The upper cage of a toy quadcopter keeps its rotors off walls and furniture. Heights are from the floor, radii from the toy's axis, in mm.

Four 48 propellers turn at radius 40.5, at 45° and every 90°, with blades at height 52 and hubs up to 55. The cage stands on a rim at 37 that is 150 across. The rim has an open trough between radius 73 and 74.3, with a light strip in it up to height 36.2. The trough's inner wall ends at 34.5, but at 45° and every 90° a lug 3 long stands up to 37, with its outer face at radius 72.9. Eight 1.4 screws come up through the rim at radius 68.7, at 22.5° and every 45°, and reach 4.3 above the seat. Four sensors in 6 mm sleeves look out at height 40, at 0° and every 90°, as far as radius 74.7; they need a clear way.

A hand may press on the top with 10 N, and walls push from the side. Air must get in easily. Nothing may rise above 120. The customer takes this piece off to change a propeller. We make 100,000 a year.

The blades decide the radius. Their tips reach 64.5 mm from the axis, and a lowest tier of 69.5 mm inside radius about the rim's centre misses them by about 3 mm. The tiers above have 69.5 mm as their outside radius, so the top is at 106 mm.

It is a lattice moulded in polypropylene, with ribs 1.2 mm wide and 0.7 thick. The lowest tier has sixteen peaks and the three above it eight each. Both mould halves meet in every window, so a straight pull frees it.

Ribs that thin would sag under a hand, so four meridians carry crescent spines, 2.7 mm deep at the crown. I expect 10 N to sink the crown about 3 mm; this must be tested. The ribs beside the rotors are up to 1.4 mm deeper, on the outside only, so the blades keep their gap. A push from the side can still close it: I expect that to take nearly 6 N on one rib or 8 N on two, and the controller then stops the motors. The larger windows pass a finger, so the instructions must warn of the blades.

Eight posts take the screws. Short spigots drop into the trough and locate the edge, and four arched hoods leave the sensors a 6.1 mm way out.

CAD program (build123d, mm):

```python
"""Dome."""

from functools import cache
from math import cos, radians, sin, sqrt, tan
from typing import NamedTuple
from build123d import *

WALL = 0.7
DRAFT = 1.0
LONG_DRAFT = 0.6  # on ribs, bosses and deep tubes
SHUT_OFF = 0.4  # how far the steel of a window passes the lattice
PLAY = 0.1
PILOT_D = 1.1
PILOT_DEPTH = 4.8
CLEAR_D = 1.5
BOSS_D = 3.0
RIM_R = 75.0
RIM_TOP = 37.0
RIM_IN_R = 72.3
RIM_EDGE, RIM_SCREW_R, RIM_SCREWS = 0.4, 68.7, 8
RIM_SCREW_ANGLE = 180 / RIM_SCREWS
FLANGE_IN_R, FLANGE_OUT_R = 73.0, 74.7
LIP_L, LIP_DEPTH = 5.0, 0.7  # spigots of the dome in the rim's trough
LUG_R = 72.95
LUG_L = 3.0


class Tier(NamedTuple):
    """One row of zigzag ribs on a sphere, between a wide and a narrow hoop."""
    centre: float  # height of the sphere's centre
    radius: float  # of its outside
    wide: float  # inner radius of the hoop toward the rim
    narrow: float  # outer radius of the hoop toward the pole
    peaks: int
    side: int  # +1 above the sphere's centre, -1 below it
    rib: float = 1.2  # width of the ribs


RIB_T = 0.7
DOME_R = 69.5
DOME_TIERS = (
    Tier(RIM_TOP, DOME_R + RIB_T, FLANGE_IN_R, 66.3, 16, 1),
    Tier(RIM_TOP, DOME_R, 65.3, 56.7, 8, 1),
    Tier(RIM_TOP, DOME_R, 55.6, 43.5, 8, 1),
    Tier(RIM_TOP, DOME_R, 42.1, 28.0, 8, 1),
)
CROWN = Tier(RIM_TOP, DOME_R, 26.4, 5.0, 4, 1)
SPINE_W, SPINE_H, SPINE_R = 1.1, 2.7, 52.0  # under the meridians, deepest at the crown
GUARD_H, GUARD_KNEE, GUARD_ROUND = 1.2, 48.0, 30.0  # the four ribs beside each rotor are 1.2 deeper at their foot, and up to 1.4 above it
POST_WEB_TOP, NODE_WEB_D, NODE_WEB_REACH = 44.0, 16.0, 1.4  # webs in the forks at the screw posts, and where the meridians cross the first hoop
CROWN_FLAT_R = 4.0
BOWL_NODE_Z = 33.5  # serves the lower half of the cage only; no tier here uses it
MERIDIAN_W = 3.4
DOME_POST_W = 3.6
GUSSET_W, GUSSET_H, GUSSET_REACH = 1.6, 2.8, 1.2
HOOD_IN_R, HOOD_SLIT = 69.2, (71.0, 72.2)
ARM_ANGLE = 45.0
SENSOR_Z = 40.0
SLEEVE_D = 6.0


def lean(height, draft=DRAFT):
    """How far a drafted wall moves over that height."""
    return abs(height) * tan(radians(draft))


def polar(r, angle, across=0.0):
    """The point r out along that angle, and so far to its left."""
    a = radians(angle)
    return r * cos(a) - across * sin(a), r * sin(a) + across * cos(a)


def outline(*corners, on=Plane.XZ):
    """A sketch through the corners; a third number rounds that corner."""
    with BuildSketch(on) as sketch:
        Polygon(*[c[:2] for c in corners], align=None)
        for u, v, *radius in corners:
            if radius and radius[0] > 0:
                fillet(sketch.vertices().sort_by_distance((u, v, 0))[0], radius[0])
    return sketch.sketch


def arch(x, width, base):
    """The section at x of a slot, open below, that closes round a rim sensor."""
    half = width / 2
    foot = half + lean(SENSOR_Z - base)
    with BuildSketch(Plane.YZ.offset(x)) as sketch:
        with BuildLine():
            Polyline((-half, SENSOR_Z), (-foot, base), (foot, base), (half, SENSOR_Z))
            ThreePointArc((half, SENSOR_Z), (0, SENSOR_Z + half), (-half, SENSOR_Z))
        make_face()
    return sketch.sketch


def pin(d, root, tip, draft=LONG_DRAFT, lead=0.0):
    """A drafted round boss or hole about Z, d across at its root; lead chamfers its tip."""
    r = d / 2 - lean(tip - root, draft)
    end = [(r, tip - lead * (1 if tip > root else -1)), (r - lead, tip)] if lead else [(r, tip)]
    with BuildPart() as part:
        revolve(outline((0, root), (d / 2, root), *end, (0, tip)))
    return part.part


def block(x0, x1, y0, y1, root, tip, draft=LONG_DRAFT, corner=0.0):
    """A drafted rib, pad or pocket that has those sizes at its root."""
    way = 1 if tip > root else -1
    with BuildPart() as part:
        with BuildSketch(Plane(origin=((x0 + x1) / 2, (y0 + y1) / 2, root), x_dir=(1, 0, 0), z_dir=(0, 0, way))) as plan:
            Rectangle(abs(x1 - x0), abs(y1 - y0))
            if corner:
                fillet(plan.vertices(), corner)
        extrude(amount=abs(tip - root), taper=draft)
    return part.part


def pilot(face):
    """The hole for a screw that enters that face from below, with its lead-in."""
    r, lead = PILOT_D / 2, (CLEAR_D - PILOT_D) / 2
    with BuildPart() as part:
        revolve(outline((0, face), (r + lead, face), (r, face + lead), (r - lean(PILOT_DEPTH, LONG_DRAFT), face + PILOT_DEPTH), (0, face + PILOT_DEPTH)))
    return part.part


def round_axis(feature, count, start=0.0):
    """Copies of a feature, evenly spaced about Z."""
    return [feature.rotate(Axis.Z, start + k * 360 / count) for k in range(count)]


def on_tier(tier, r, depth=0.0):
    """(r, z) on the tier's sphere, that deep under its outside."""
    return r, tier.centre + tier.side * sqrt(max((tier.radius - depth) ** 2 - r * r, 0))


def hoop_wall(tier, r, faces_out):
    """The outer and inner corner of a hoop's wall at r, drafted toward the mould half that forms it."""
    slope = lean(on_tier(tier, r)[1] - on_tier(tier, r, RIB_T)[1])
    return on_tier(tier, r - slope * faces_out), on_tier(tier, r + slope * (not faces_out), RIB_T)


def node(tier, r, angle):
    """Where ribs meet a hoop, seen from the tier's centre."""
    middle = tier.radius - RIB_T / 2
    rise = BOWL_NODE_Z - tier.centre if r == RIM_IN_R else on_tier(tier, r, RIB_T / 2)[1] - tier.centre
    return Vector(*polar(sqrt(middle ** 2 - rise ** 2), angle), rise)


def zone(tier, outside, inside):
    """The tier's belt between its two hoops, standing out of the lattice by so much on each side."""
    def wall(r, faces_out):
        if r >= tier.radius - RIB_T or r == RIM_IN_R:
            slope = 0
        else:
            (r0, z0), (r1, z1) = hoop_wall(tier, r, faces_out)
            slope = (r1 - r0) / (z1 - z0)
        z = on_tier(tier, r, RIB_T * faces_out)[1]
        return [(r + slope * (level - z), level) for level in (tier.centre, tier.centre + tier.side * (tier.radius + outside))]

    with BuildPart() as part:
        with BuildSketch(Plane.XZ):
            with Locations((0, tier.centre)):
                Circle(tier.radius + outside)
                Circle(tier.radius - RIB_T - inside, mode=Mode.SUBTRACT)
            add(outline(*wall(tier.wide, False), *wall(tier.narrow, True)[::-1], on=Plane.XY), mode=Mode.INTERSECT)
        revolve()
    return part.part.rotate(Axis.Z, 180)


def rib_flank(tier, valley, peak, toward):
    """The flank of the rib from one angle on the wide hoop to another on the narrow one; toward +1 it looks at the pole."""
    normal = node(tier, tier.wide, valley).cross(node(tier, tier.narrow, peak)).normalized()
    normal *= toward * tier.side * (1 if normal.Z > 0 else -1)
    return Plane(origin=Vector(0, 0, tier.centre) + normal * tier.rib / 2, z_dir=normal)


def post_flank(tier, width, hand, toward):
    """One drafted flank of an upright rib that lies on +X and is that wide at half height."""
    height = tier.centre + (node(tier, tier.wide, 0).Z + node(tier, tier.narrow, 0).Z) / 2
    return Plane(origin=(0, hand * width / 2, height), z_dir=(0, hand, toward * tier.side * lean(1, LONG_DRAFT)))


def window(belt, *flanks):
    """What lies of a belt in front of all the flanks."""
    with BuildPart() as part:
        add(belt)
        for flank in flanks:
            split(bisect_by=flank)
    return part.part


@cache
def gables(tier, post=0.0):
    """The windows that point to the pole, which the core forms; a post divides each in two."""
    half = 180 / tier.peaks
    belt, flanks = zone(tier, SHUT_OFF, RIB_T), [rib_flank(tier, hand * half, 0, -1) for hand in (1, -1)]
    shapes = [window(belt, *flanks, post_flank(tier, post, hand, -1)) for hand in (1, -1)] if post else [window(belt, *flanks)]
    return [copy for shape in shapes for copy in round_axis(shape, tier.peaks, half)]


@cache
def notches(tier, posts):
    """The windows that point to the rim, which the cavity forms; posts: the widths of the ribs that divide them, in turn."""
    half, found = 180 / tier.peaks, []
    belt = window(zone(tier, RIB_T, SHUT_OFF), *(Plane(origin=(0, 0, 0), z_dir=(*polar(1, hand * (90 - half)), 0)) for hand in (1, -1)))
    for k, post in enumerate(posts):
        flanks = [rib_flank(tier, 0, hand * half, 1) for hand in (1, -1)] + [Plane.XY.offset(POST_WEB_TOP)] * (post == DOME_POST_W)
        shapes = [window(belt, *flanks, post_flank(tier, post, hand, 1)) for hand in (1, -1)] if post else [window(belt, *flanks)]
        found += [copy for shape in shapes for copy in round_axis(shape, tier.peaks // len(posts), 2 * half * k)]
    return found


def skin_line(tiers, depth, start, end):
    """The outside (depth 0) or inside (depth RIB_T) of a cage half in section: an arc on each sphere, a step across the hoop between."""
    first, second, corner = tiers[0], tiers[1], bool(depth)
    ends = ((first, start, hoop_wall(first, first.narrow, True)[corner]), (second, hoop_wall(second, second.wide, False)[corner], on_tier(second, end, depth)))
    with BuildLine() as line:
        for tier, a, b in ends:
            ThreePointArc(a, on_tier(tier, (a[0] + b[0]) / 2, depth), b)
        Line(ends[0][2], ends[1][1])
    return line.line


def ball(tier, depth):
    """The whole sphere of a tier, that deep under its outside."""
    with BuildPart() as part:
        with Locations((0, 0, tier.centre)):
            Sphere(tier.radius - depth, rotation=(0, 0, 180))
    return part.part


def beside_rotors(feature):
    """Copies of a feature of the skirt that is drawn about +X, for the two peaks beside each rotor."""
    return [copy for hand in (1, -1) for copy in round_axis(feature, 4, ARM_ANGLE + hand * 180 / DOME_TIERS[0].peaks)]


def skirt_flanks(toward):
    """The flanks of the two ribs that meet in a peak on +X."""
    skirt = DOME_TIERS[0]
    return [rib_flank(skirt, hand * 180 / skirt.peaks, 0, toward) for hand in (1, -1)]


def round_webs(windows, way):
    """The second tier's windows, less the webs at the meridians; way +1 drafts these toward the cavity, -1 toward the core."""
    tier = DOME_TIERS[1]
    z = on_tier(tier, tier.wide)[1]
    web = pin(NODE_WEB_D, z - way * NODE_WEB_D / 2, z + way * NODE_WEB_D / 2).moved(Pos(tier.wide - NODE_WEB_REACH + NODE_WEB_D / 2, 0))
    return [shape - round_axis(web, 4) for shape in windows]


@cache
def dome_windows():
    """(those of the core, those of the cavity)"""
    skirt, second, *upper = DOME_TIERS
    of_core = gables(skirt) + round_webs(gables(second), -1)
    of_cavity = notches(skirt, (MERIDIAN_W, DOME_POST_W, 0, DOME_POST_W)) + round_webs(notches(second, (MERIDIAN_W, 0)), 1)
    for tier in upper:
        of_core += gables(tier)
        of_cavity += notches(tier, (MERIDIAN_W, 0))
    sides = [Plane(origin=way * MERIDIAN_W / 2, z_dir=way) for way in (Vector(1, 0, 0), Vector(0, 1, 0))]
    return of_core, of_cavity + round_axis(window(zone(CROWN, RIB_T, SHUT_OFF), *sides), CROWN.peaks)


@cache
def guard_windows():
    """The gables beside the rotors, as deep as their ribs."""
    return beside_rotors(window(zone(DOME_TIERS[0], GUARD_H + RIB_T, RIB_T), *skirt_flanks(-1)))


def guard_ribs():
    """What deepens the ribs beside the rotors: on their outside, so that the blades keep their gap, and running out at the hoop."""
    skirt = DOME_TIERS[0]
    foot, end = skirt.radius + GUARD_H, on_tier(skirt, skirt.narrow - PLAY, -PLAY)
    with BuildPart() as belt:
        revolve(outline((0, RIM_TOP), (foot, RIM_TOP), (foot - lean(GUARD_KNEE - RIM_TOP), GUARD_KNEE, GUARD_ROUND), end, (0, end[1])))
        add(ball(skirt, RIB_T / 2).rotate(Axis.Z, 180), mode=Mode.SUBTRACT)
    fork = window(belt.part.rotate(Axis.Z, 180), *(flank.reverse() for flank in skirt_flanks(1)))
    return beside_rotors(fork)


def spines():
    """Crescent ribs under the four meridians."""
    (r, z), top = on_tier(CROWN, SPINE_R, RIB_T / 2), RIM_TOP + DOME_R
    upper, lower = (0, top - RIB_T / 2), (0, top - RIB_T - SPINE_H)
    with BuildPart() as part:
        with BuildSketch(Plane.XZ):
            with BuildLine():
                for crest in (upper, lower):
                    TangentArc(crest, (r, z), tangent=(1, 0))
                Line(upper, lower)
            make_face()
        revolve()
        across = block(-DOME_R, DOME_R, -SPINE_W / 2, SPINE_W / 2, top, z - WALL)
        add(across + across.rotate(Axis.Z, 90), mode=Mode.INTERSECT)
    return part.part


def dome_line(depth):
    return skin_line(DOME_TIERS, depth, (DOME_TIERS[0].radius - depth, RIM_TOP), CROWN_FLAT_R)


@cache
def sensor_way():
    """The room for a rim sensor under its hood."""
    with BuildPart() as part:
        extrude(arch(HOOD_IN_R - 1, SLEEVE_D + PLAY, RIM_TOP), RIM_R - HOOD_IN_R + 2, dir=(1, 0, 0))
    return part.part


@cache
def dome_fittings():
    """The flange, with all that ties it to the lattice: gussets, screw posts, hoods and spigots."""
    skirt, deck = DOME_TIERS[0], RIM_TOP + WALL
    heel, toe = DOME_R - PLAY, FLANGE_IN_R + GUSSET_REACH
    with BuildPart() as gusset:
        extrude(outline((heel, RIM_TOP), (toe, RIM_TOP), (toe, deck), (heel, RIM_TOP + GUSSET_H)), GUSSET_W / 2, both=True)
    with BuildPart() as post:
        high = on_tier(skirt, RIM_SCREW_R - BOSS_D / 2 - RIB_T / 2, RIB_T / 2)[1]
        d = BOSS_D + 2 * lean(high - RIM_TOP, LONG_DRAFT)
        add(block(RIM_SCREW_R - d / 2, RIM_R, -d / 2, d / 2, high, RIM_TOP, corner=d / 2 - PLAY))
        add(ball(skirt, RIB_T / 2), mode=Mode.INTERSECT)
        with Locations((RIM_SCREW_R, 0)):
            add(pilot(RIM_TOP), mode=Mode.SUBTRACT)
    with BuildPart() as hood:
        extrude(arch(HOOD_IN_R, SLEEVE_D + PLAY + 2 * WALL, RIM_TOP), FLANGE_OUT_R - HOOD_IN_R + PLAY, dir=(1, 0, 0))
        add(block(*HOOD_SLIT, -SLEEVE_D, SLEEVE_D, SENSOR_Z + SLEEVE_D, SENSOR_Z), mode=Mode.SUBTRACT)
    with BuildPart() as part:
        revolve(outline((FLANGE_IN_R, RIM_TOP), (FLANGE_OUT_R, RIM_TOP), (FLANGE_OUT_R, deck - RIM_EDGE / 2), (FLANGE_OUT_R - RIM_EDGE, deck), (FLANGE_IN_R, deck)))
        add(round_axis(gusset.part, RIM_SCREWS, RIM_SCREW_ANGLE) + round_axis(gusset.part, 4, ARM_ANGLE))
        add(round_axis(post.part, RIM_SCREWS, RIM_SCREW_ANGLE))
        add(round_axis(hood.part, 4))
        outer = RIM_R - WALL - 2 * PLAY
        add(round_axis(block(outer - WALL, outer, -LIP_L / 2, LIP_L / 2, RIM_TOP, RIM_TOP - LIP_DEPTH, 5), RIM_SCREWS, RIM_SCREW_ANGLE))
        inner = LUG_R + PLAY
        add(round_axis(block(inner, inner + WALL, -LUG_L / 2, LUG_L / 2, RIM_TOP, RIM_TOP - LIP_DEPTH, 5), 4, ARM_ANGLE))
    return part.part


@cache
def make_dome():
    with BuildPart() as dome:
        with BuildSketch(Plane.XZ):
            with BuildLine():
                add([dome_line(0), dome_line(RIB_T)])
                Line((DOME_R, RIM_TOP), (DOME_R + RIB_T, RIM_TOP))
                top, under = on_tier(CROWN, CROWN_FLAT_R), on_tier(CROWN, CROWN_FLAT_R, RIB_T)
                Polyline(top, (0, top[1]), (0, under[1]), under)
            make_face()
        revolve()
        add(guard_ribs())
        for windows in (guard_windows(), *dome_windows()):
            add(windows, mode=Mode.SUBTRACT)
        add(spines())
        add(dome_fittings())
        add(round_axis(sensor_way(), 4), mode=Mode.SUBTRACT)
        with PolarLocations(RIM_SCREW_R, RIM_SCREWS, RIM_SCREW_ANGLE):
            add(pilot(RIM_TOP), mode=Mode.SUBTRACT)
    return dome.part


result = make_dome()
```
